Decorative cover for the flat top of a round robot, seen in every product photo. Its colour or pattern changes each season, without new tools. Datum: the robot's centre.

- It lies on a flat ceiling 2 mm below the finished top, inside a shell edge of radius 137.2 mm round the rear half. Round the front half runs the moving bumper's edge, radius 139.6 mm about a point 3 mm ahead of the centre.
- In its middle sits a trim ring, flush with it: radius 96.4 mm, cut flat 78.9 mm ahead of centre.
- A push button, 21.6 mm square with bowed sides, comes through 94.5 mm ahead and moves up and down.
- At the nose a round boss of the moving bumper, radius 12.2 mm, stands 143.5 mm ahead. It travels 4 mm back and 2 mm to each side and must not touch.
- Must cover the holes in the ceiling and resist scratches and household cleaners.
- Quantity: 100,000 a year.

If the colour is to change without tools, it should be a print. I take PC sheet with a hard coat on its face, print it on the back and cut it out on a router. The print then lies under the full 2 mm of clear plastic, where scratches and cleaners don't reach it. The coat protects the face itself: bare PC scratches easily, and alkaline cleaners and solvents attack it. A steel-rule die would be cheaper, but in 2 mm sheet it holds only about 0.25 mm and leaves a slanting edge, too coarse for the gaps below; a router holds 0.1 mm. The sheet's thickness also brings it level with the trim ring. It is glued to the ceiling, so it needs no fixing features.

The outline has a radius of 137 mm, 0.2 mm inside the shell's edge. With the bumper fully back and aside, about 0.4 mm is left to its edge. The inner cut-out follows the trim ring with a gap of 0.15 mm. The button moves, so its hole is 22.4 mm wide and leaves 0.4 mm a side; between hole and trim ring a web of about 4 mm remains.

At the nose I cut a hollow of 18 mm radius round the bumper's boss. Pushed back 4 mm and aside 2 mm, the boss has moved 4.5 mm, and 1.3 mm is left. The hollow runs into the rim with 14 mm radii.

The part in OpenSCAD (millimetres):

```openscad
// Ring panel.

$fn = 360;

PANEL_R = 137;
PANEL_T = 2;
TRIM_R = 96.4;
TRIM_FLAT = -78.9;
BUTTON_X = -94.5;
BUTTON_W = 21.6;
BUMPER_X = -3;
NOSE_X = -140.5;
NOSE_R = 12.2;
NOSE_BLEND = 14;

// Rounds the outer corners of a 2D shape.
module rounded(r) {
    offset(r = r) offset(delta = -r) children();
}

// The trim ring's shape: a circle, cut flat at the front.
module flat_circle(r, flat) {
    rounded(2)
        difference() {
            circle(r);
            translate([-2 * r, -r]) square([flat + 2 * r, 2 * r]);
        }
}

// A circle with a round for the bumper's boss taken out, and blended in.
module nosed(r, nose_r, nose_x = NOSE_X) {
    rounded(NOSE_BLEND)
        difference() {
            circle(r);
            translate([nose_x, 0]) circle(nose_r);
        }
}

// A square with bowed sides and rounded corners.
module button_outline(width) {
    half = width / 2;
    corner = 0.445 * width;
    bow = half - corner;
    side_r = (corner * corner + bow * bow) / (2 * bow);

    rounded(0.22 * width)
        intersection() {
            translate([half - side_r, 0]) circle(side_r);
            translate([0, half - side_r]) circle(side_r);
            translate([side_r - half, 0]) circle(side_r);
            translate([0, side_r - half]) circle(side_r);
        }
}

module panel() {
    linear_extrude(PANEL_T)
        difference() {
            nosed(PANEL_R, NOSE_R + 5.8, nose_x = NOSE_X + BUMPER_X);
            flat_circle(TRIM_R + 0.15, TRIM_FLAT - 0.15);
            translate([BUTTON_X, 0]) button_outline(BUTTON_W + 0.8);
        }
}

panel();
```
